An air-driven exercise glove bends a finger joint by lengthening this part along the finger's back. Datum: its own axis.
- It joins two blocks whose end faces are 38.5 mm apart along the axis when the joint rests at 30°.
- The joint folds 11 mm below the axis and moves from straight to 70°, in one place to 80°.
- Each block offers a spigot 9.9 across and 3.5 long, ending flush with the block's face. A wall 1.2 thick with a 10.9 hole closes round it afterwards.
- The cloth below comes within 9 mm of the axis, and the tongues of the blocks' feet, which reach up to 6 mm under this part, within 8.6 mm; the next finger's row is 23 mm away.
- Air: 100 kPa to close, 110 at most, −70 to open.
- A loaded knuckle asks for 0.06 N m.
- It must fit without glue, and rest at 30° when vented.
- 90,000 a year.

Eleven folds at 3.5 mm fill the 38.5 mm. Crests of 16 mm clear the cloth by about 1 mm and the tongues by 0.6 mm at rest, and with roots of 10.5 mm the air works on some 124 mm²: 12.4 N at 100 kPa, or 0.136 N m on the 11 mm arm at rest.

But a resisted bellows arches from about 9.5 N, so I expect it to hold only 0.09 N m at rest. Further bending also stretches the wall, which leaves 0.06 N m at 50° and 0.03 N m at 70°. Beyond 50° the loaded knuckle stalls. To carry it to 70°, the blocks must lift the axis by 3 mm, and this part must grow to crests of 20 mm and roots of 14.5 mm, with its folds at 3.64 mm. Some 215 mm² on a 14 mm arm give 2.2 times the torque, about 0.066 N m at 70°. That is little to spare, so a trial mould comes first. The next row stays 3 mm clear, but the blocks must then take 21.5 N.

It is blown in LDPE with a 0.5 mm wall, because blowing needs no core in the folds. The grade, or a TPE in its place, must be very soft, near 55 MPa, or the wall eats the thrust. Each fold is a full radius, 0.5 mm on its hollow side, to spread the strain; life is to be tested.

The mould itself is curved by 30°, which sets the rest position.

Each neck has a 9 mm bore and stretches 10% over its spigot to seal. A hollow bead behind the block's wall stops it pulling off, and a countersunk mouth starts it.

CAD program (CadQuery, mm):

```python
"""Long bellows."""

import math
import cadquery as cq

BELLOWS = {"Long bellows": 11, "Short bellows": 9}  # folds
CREST_D, ROOT_D, FOLD_PITCH = 16, 10.5, 3.5
SKIN, FOLD_R = 0.5, 0.5  # every fold is a full radius, FOLD_R on its hollow side
FOLD_SPAN = cq.Vector(FOLD_PITCH / 2, (CREST_D - ROOT_D) / 2 - 2 * FOLD_R - SKIN)  # from the centre of a root's radius to that of the next crest's
FLANK = math.degrees(math.atan2(FOLD_SPAN.y, FOLD_SPAN.x) + math.asin((2 * FOLD_R + SKIN) / FOLD_SPAN.Length))
REST_BEND = 30
NECK_D = 10
NECK_L = 3.4
BEAD_H = 0.75
BEAD_R = 0.3
MOUTH_ANGLE = 118
MOUTH_LAND = 0.02


def rise(angle):
    return math.tan(math.radians(angle))


def spine(folds):
    """A frame at each root and crest of a bellows, x along its axis, from the inlet neck to the outlet neck."""
    radius = folds * FOLD_PITCH / math.radians(REST_BEND)
    return [
        cq.Location((0, 0, -radius))
        * cq.Location((0, 0, 0), (0, 1, 0), REST_BEND * k / (2 * folds))
        * cq.Location((0, 0, radius))
        for k in range(2 * folds + 1)
    ]


def necks(folds):
    """A frame at the root of each neck, x into the bellows."""
    return cq.Location(), spine(folds)[-1] * cq.Location((0, 0, 0), (0, 0, 1), 180)


def arc_round(x, y, radius, start, end):
    """Start, middle and end of an arc about x, y between two slopes; a positive radius arches over its centre, a negative one hangs under it."""
    return [
        (x + abs(radius) * math.sin(t), y + radius * math.cos(t))
        for t in map(math.radians, (start, (start + end) / 2, end))
    ]


def turned_fold(arc):
    """A crest or root, solid to the axis."""
    start, middle, end = arc
    return (
        cq.Workplane("XY")
        .moveTo(start[0], 0)
        .lineTo(*start)
        .threePointArc(middle, end)
        .lineTo(end[0], 0)
        .close()
        .revolve(360, (0, 0, 0), (1, 0, 0))
    )


def turned_neck(wall, longer):
    """An inlet neck, solid to the axis, from its end over the bead to the first flank."""
    crown, root, foot = BEAD_R + SKIN, NECK_D / 2, (NECK_D - ROOT_D) / 2 / rise(FLANK)
    slope = math.degrees(math.acos(1 - BEAD_H / (BEAD_R + crown)))
    half = (BEAD_R + crown) * math.sin(math.radians(slope))
    bead = half + 0.2 - NECK_L
    last = arc_round(foot, root + FOLD_R, -FOLD_R - wall, 0, FLANK)
    return (
        cq.Workplane("XY")
        .moveTo(-NECK_L - longer, 0)
        .lineTo(-NECK_L - longer, root - wall)
        .lineTo(bead - half, root - wall)
        .threePointArc(*arc_round(bead - half, root + BEAD_R, -BEAD_R - wall, 0, slope)[1:])
        .threePointArc(*arc_round(bead, root + BEAD_H - crown, crown - wall, -slope, slope)[1:])
        .threePointArc(*arc_round(bead + half, root + BEAD_R, -BEAD_R - wall, -slope, 0)[1:])
        .lineTo(foot, root - wall)
        .threePointArc(*last[1:])
        .lineTo(last[-1][0], 0)
        .close()
        .revolve(360, (0, 0, 0), (1, 0, 0))
    )


def end_ring(turned, end):
    """The circle round an end of a turned piece, begun on +y."""
    rim = turned.faces(end).edges("%CIRCLE").val()
    plane = cq.Plane.named("YZ", (rim.startPoint().x, 0, 0))
    return cq.Edge.makeCircle(rim.radius()).moved(cq.Location(plane))


def bellows_body(folds, wall=0, longer=0):
    """The folded tube as a solid, or with wall the room in it: crests and roots are turned about the spine, and flanks join them. longer lengthens both necks."""
    crest = turned_fold(arc_round(0, CREST_D / 2 - FOLD_R - SKIN, FOLD_R + SKIN - wall, -FLANK, FLANK))
    root = turned_fold(arc_round(0, ROOT_D / 2 + FOLD_R, -FOLD_R - wall, -FLANK, FLANK))
    neck = turned_neck(wall, longer)
    pieces = [
        neck,
        *(crest if k % 2 else root for k in range(1, 2 * folds)),
        neck.rotate((0, 0, 0), (0, 1, 0), 180),
    ]
    faces, rings = [], []
    for frame, piece in zip(spine(folds), pieces):
        faces += [face.moved(frame) for face in piece.faces("not %PLANE").vals()]
        rings += [end_ring(piece, end).moved(frame) for end in ("<X", ">X")]
    flanks = [cq.Face.makeRuledSurface(a, b) for a, b in zip(rings[1::2], rings[2::2])]
    ends = [cq.Face.makeFromWires(cq.Wire.assembleEdges([rings[k]])) for k in (0, -1)]
    return cq.Solid.makeSolid(cq.Shell.makeShell(faces + flanks + ends))


def make_bellows(name):
    folds = BELLOWS[name]
    bellows = cq.Workplane(obj=bellows_body(folds)).cut(cq.Workplane(obj=bellows_body(folds, SKIN, 1)))
    # each mouth is countersunk, as a lead-in
    mouth_r = NECK_D / 2 - MOUTH_LAND
    mouth = cq.Solid.makeCone(
        mouth_r, 0, mouth_r / rise(MOUTH_ANGLE / 2), cq.Vector(-NECK_L, 0, 0), cq.Vector(1, 0, 0)
    )
    for neck in necks(folds):
        bellows = bellows.cut(cq.Workplane(obj=mouth.moved(neck)))
    return bellows


result = make_bellows("Long bellows")
```
